- A liquid handler's needle slides vertically through the foot plate of its head. This part lines the passage and leads the needle back in after it has been drawn right out.
- Foot plate: aluminium, 8 mm thick, with an M8 x 1.25 thread right through. Datum: the plate's top face, on the thread's axis.
- Needle: 2.5 mm in diameter, narrowing to 0.7 mm over its last 16 mm. Its tip moves from 86 mm below the datum to 40 mm above it.
- The needle senses liquid by its capacitance, so it must never touch metal here. In normal running it should touch nothing, since it is wet with sample.
- Room: 10 mm radius and 40 mm height above the plate; at most 5 mm below it.
- Acetonitrile and trifluoroacetic acid may drip on it.
- It must come out without tools for cleaning. 60 a year.

An insulator is needed, and one that holds a thread and turns cleanly. Acetal does both; it meets only stray drips.

The bore is 4 mm. Round the 2.5 mm needle that leaves 0.75 mm on every side, so the guide wipes no sample off. The needle's tip rises 37 mm clear of the guide, so the top opens in a 45° funnel 7 mm wide. It catches the 0.7 mm point up to 3.1 mm off centre.

A flange of 12 x 3 mm sits on the plate and is knurled, so fingers can unscrew it. Under it the first 2 mm are relieved to 6.2 mm. The thread ends there, and the flange seats flat. The wall at that neck is still 1.1 mm.

The M8 thread fills the remaining 6 mm and ends flush with the plate's underside. A 0.8 mm chamfer starts it in the hole. Everything is turned from bar; the funnel is cut after parting off.

The part in build123d (millimetres):

```python
"""Needle guide."""

from build123d import *

CUT = Mode.SUBTRACT
ON_FLOOR = (Align.CENTER, Align.CENTER, Align.MIN)
HEAD_FOOT = 8
GUIDE_THREAD, GUIDE_RELIEF, GUIDE_BORE, GUIDE_FUNNEL, GUIDE_FLANGE, GUIDE_BEVEL = 8, (6.2, 2), 4, 7, (12, 3), 0.8


def rounds(places, d, top, bottom, mode=CUT):
    """A hole (or a boss) along the z axis of each place, between two heights."""
    with Locations(*[place * Pos(0, 0, (top + bottom) / 2) for place in places]):
        Cylinder(d / 2, top - bottom, mode=mode)


def funnel(places, d, top, deep, slope=1.0):
    """A cone that narrows from d at top: a countersink, a lead-in or a drill's point."""
    with Locations(*[place * Pos(0, 0, top - deep / 2) for place in places]):
        Cone(max(d / 2 - deep * slope, 0), d / 2, deep, mode=CUT)


with BuildPart() as guide:
    Cylinder(GUIDE_FLANGE[0] / 2, GUIDE_FLANGE[1], align=ON_FLOOR)
    rounds([Pos()], GUIDE_RELIEF[0], 0, -GUIDE_RELIEF[1], Mode.ADD)
    rounds([Pos()], GUIDE_THREAD, -GUIDE_RELIEF[1], -HEAD_FOOT, Mode.ADD)  # screwed in by its knurled flange
    chamfer(guide.edges().sort_by(Axis.Z)[0], GUIDE_BEVEL)
    rounds([Pos()], GUIDE_BORE, GUIDE_FLANGE[1], -HEAD_FOOT)
    funnel([Pos()], GUIDE_FUNNEL, GUIDE_FLANGE[1], (GUIDE_FUNNEL - GUIDE_BORE) / 2)  # the raised needle leaves the guide, and finds it again here

result = guide.part
```
